Hung on four pillars under a robot's lid, this part holds the motor that turns the sensor arm, the lower bearing of its pinion, a slip ring and the arm's fixed end stop. Take the pinion's axis as datum. The M4 pillars stand on a 90 × 40 mm grid about it. The motor bolts on below with four M4 screws on a 48 × 30 mm grid, offset 11 mm along the length. The flanged bearing is 24 mm across and 6 mm wide. The arm's axis lies 63 mm to the side; there the slip ring hangs by a 20 mm boss and three M3 screws on a 44 mm circle. A 6 mm stop pin stands 40 mm from the arm's axis, toward the pinion, and takes 32 N·m from the arm, 5.5 mm above the pillars' ends. The gear turns 9 mm above them. Three are built a year.

Everything here mounts on one plane, so a flat plate does it: 6 mm of 6061-T6, as thick as the bearing is wide. The laser cuts the outline, then the bearing seat and the pin's hole are reamed and the slip ring's holes tapped M3.

The main field is 104 × 54 mm, which leaves 7 mm from the pillar holes' centres to the edge. A 24 mm wide tongue reaches across to the arm's axis. It ends in a rounded triangle that follows the slip ring's three screws with 5 mm of metal round their centres, and 5 mm fillets lead into it.

The stop pin gets 32 N·m / 40 mm = 800 N. With the pin's tilt, the hole's edge sees 800 / 36 × (1 + 6 × 8.5 / 6) = 211 MPa, below the yield of 240. The pin stands where tongue and field overlap, so it has metal on all sides. Two windows beside the bearing save about 18 g.

The model, in OpenSCAD:

```openscad
// Motor plate.

$fn = 96;

CLEAR_4 = 4.5;
STOP_PIN = [6, 14];
DOWEL_TIGHT = 0.01;
CUT_PLAY = 0.2;

F6901_OUTSIDE = 24;
F6901_SEAT = F6901_OUTSIDE - 0.01;  // Housing bore, M7.

SPUR_MODULE = 1.5;
GEAR_TEETH = 64;
PINION_TEETH = 20;
PINION_Y = -SPUR_MODULE * (GEAR_TEETH + PINION_TEETH) / 2;
STANDOFFS = [90, 40];
MOTOR_PLATE = [104, 54];
MOTOR_PLATE_T = 6;
// the motor plate's tongue; its windows' x, length and width
PLATE_TONGUE = 24;
PLATE_TONGUE_R = 5;
MOTOR_WINDOWS = [[33, 26, 26], [-32, 28, 16]];
STOP_PIN_R = 40;  // a pin under the gear meets one on the motor plate
TURRET_BOX_X = -11;
TURRET_TAPS = [48, 30];
SLIP_RING_BOSS = [20, 3];
SLIP_RING_CIRCLE = 44;

eps = 0.01;

function polar(radius, angle) = radius * [cos(angle), sin(angle)];

function circle_of(diameter, count, start = 0) =
    [for (k = [0 : count - 1]) polar(diameter / 2, start + 360 * k / count)];

function grid_of(d) = [for (i = [-1, 1], j = [-1, 1]) [i * d[0] / 2, j * d[1] / 2]];

function dowel_hole(dowel) = dowel[0] - DOWEL_TIGHT;

FIXED_PIN_AT = [0, -PINION_Y - STOP_PIN_R];
SLIP_RING_AT = [0, -PINION_Y];
SLIP_RING_SCREWS = circle_of(SLIP_RING_CIRCLE, 3, 90);

module rounded_rectangle(size, r) {
    offset(r = r)
        square([size[0] - 2 * r, size[1] - 2 * r], center = true);
}

module outline() {
    // fillets where the tongue meets the plate and the slip ring's seat
    offset(r = -PLATE_TONGUE_R)
        offset(delta = PLATE_TONGUE_R)
            union() {
                translate(SLIP_RING_AT)
                    hull()
                        for (at = SLIP_RING_SCREWS)
                            translate(at)
                                circle(r = PLATE_TONGUE_R);
                translate([-PLATE_TONGUE / 2, 0])
                    square([PLATE_TONGUE, -PINION_Y]);
                rounded_rectangle(MOTOR_PLATE, 6);
            }
}

module openings() {
    for (w = MOTOR_WINDOWS)
        translate([w[0], 0])
            rounded_rectangle([w[1], w[2]], 4);

    translate(SLIP_RING_AT) {
        circle(d = SLIP_RING_BOSS[0] + CUT_PLAY);
        for (at = SLIP_RING_SCREWS)
            translate(at)
                circle(d = 3);
    }

    translate(FIXED_PIN_AT)
        circle(d = dowel_hole(STOP_PIN));

    circle(d = F6901_SEAT);

    for (at = grid_of(STANDOFFS))
        translate(at)
            circle(d = CLEAR_4);

    // turret motor screws
    translate([TURRET_BOX_X, 0])
        for (at = grid_of(TURRET_TAPS))
            translate(at)
                circle(d = CLEAR_4);
}

// A tongue reaches under the gear with the stop pin and the slip ring.
module motor_plate() {
    difference() {
        linear_extrude(height = MOTOR_PLATE_T)
            outline();
        translate([0, 0, -eps])
            linear_extrude(height = MOTOR_PLATE_T + 2 * eps)
                openings();
    }
}

motor_plate();
```
